- Holds 48 open micro tubes while they spin at 1,400 rpm in a vacuum chamber. The tube bottoms need at least 150 g.
- Tubes: 10.8 mm across, rim 13 mm, up to 40 mm long below the rim, about 3 g filled. They are put in and taken out from above in gloves, in opposite pairs.
- Datum: the underside of the rotor hub's flange, on the axis of rotation.
- Hub: flange of 59 mm radius with six 3.3 mm holes on a 54 mm radius. Below it, a spigot reaches 2.5 mm down, tapering from 93 mm across at the flange to 92 mm.
- Chamber: inside radius 118 mm, floor 28 mm below the datum, 25 mm corner radius. The lid is 68 mm above.
- Load: about 6 N outward per tube.
- Water and ethanol vapour at 50 °C; autoclaved at 121 °C for 20 minutes, time after time.
- 2,000 a year.

One row of 48 rims with 1 mm between them needs a radius of 48 x 14/2π = 107 mm. Leaning at 45°, tubes of 38 mm would then reach 107 + 27 = 134 mm, through the chamber's wall.

- Two staggered rows of 24, on radii of 81 and 71 mm, leave 4 mm between rims. A 40 mm tube in the outer row stays 5 mm off the wall.
- In the inner row a 38 mm tube has its tip at 98 mm: 146.6² x 0.098/9.81 = 215 g.
- The holes lie square to the 45° cone, so each rim lies within about 0.2 mm of it all round, and spinning presses it down. At 11.0 mm they give the tube 0.2 mm of play and the rim a 1 mm seat.
- The shape is round and of even wall, so it is spun from 2.5 mm aluminium 5052, then drilled in an indexing jig. It stands 121 °C.
- The 6 mm bend starts at a radius of 59.5 mm, just outside the hub's flange, which therefore lies flat.

The model, in CadQuery:

```python
"""Rotor dish."""

from math import cos, radians, sin, tan
import cadquery as cq

dish_t = 2.5
dish_floor = 62
dish_r = 91
dish_bend = 6
dish_bore = 93
tube_angle = 45
tube_hole, row_holes, rows, hub_screw_r = 11, 24, [(81, 7.5), (71, 0)], 54

slope = radians(tube_angle)
rise = (dish_r - dish_floor) * tan(slope)
bend_x = dish_floor - dish_bend * tan(slope / 2)  # the bend's centre lies above this point
outer_bend = dish_bend + dish_t

dish = (
    cq.Workplane("XZ")
    .moveTo(dish_bore / 2, 0)
    .lineTo(bend_x, 0)
    .tangentArcPoint(
        (bend_x + dish_bend * sin(slope), dish_bend * (1 - cos(slope))), relative=False
    )
    .lineTo(dish_r, rise)
    .lineTo(dish_r + dish_t * sin(slope), rise - dish_t * cos(slope))
    .lineTo(bend_x + outer_bend * sin(slope), dish_bend - outer_bend * cos(slope))
    .tangentArcPoint((bend_x, -dish_t), relative=False)
    .lineTo(dish_bore / 2, -dish_t)
    .close()
    .revolve(360, (0, 0), (0, 1))
)

for r, first in rows:
    place = cq.Plane(
        origin=(r, 0, (r - dish_floor) * tan(slope)),
        xDir=(0, 1, 0),
        normal=(-sin(slope), 0, cos(slope)),
    )
    tube = (
        cq.Workplane(place)
        .workplane(offset=1)
        .circle(tube_hole / 2)
        .extrude(-(dish_t + 2))
    )
    for k in range(row_holes):
        dish = dish.cut(tube.rotate((0, 0, 0), (0, 0, 1), first + 360 * k / row_holes))

hub_screws = (
    cq.Workplane("XY")
    .polarArray(hub_screw_r, 0, 360, 6)
    .circle(3.2 / 2)
    .extrude(-dish_t)
)
dish = dish.cut(hub_screws)  # lock nuts lie below

result = dish
```
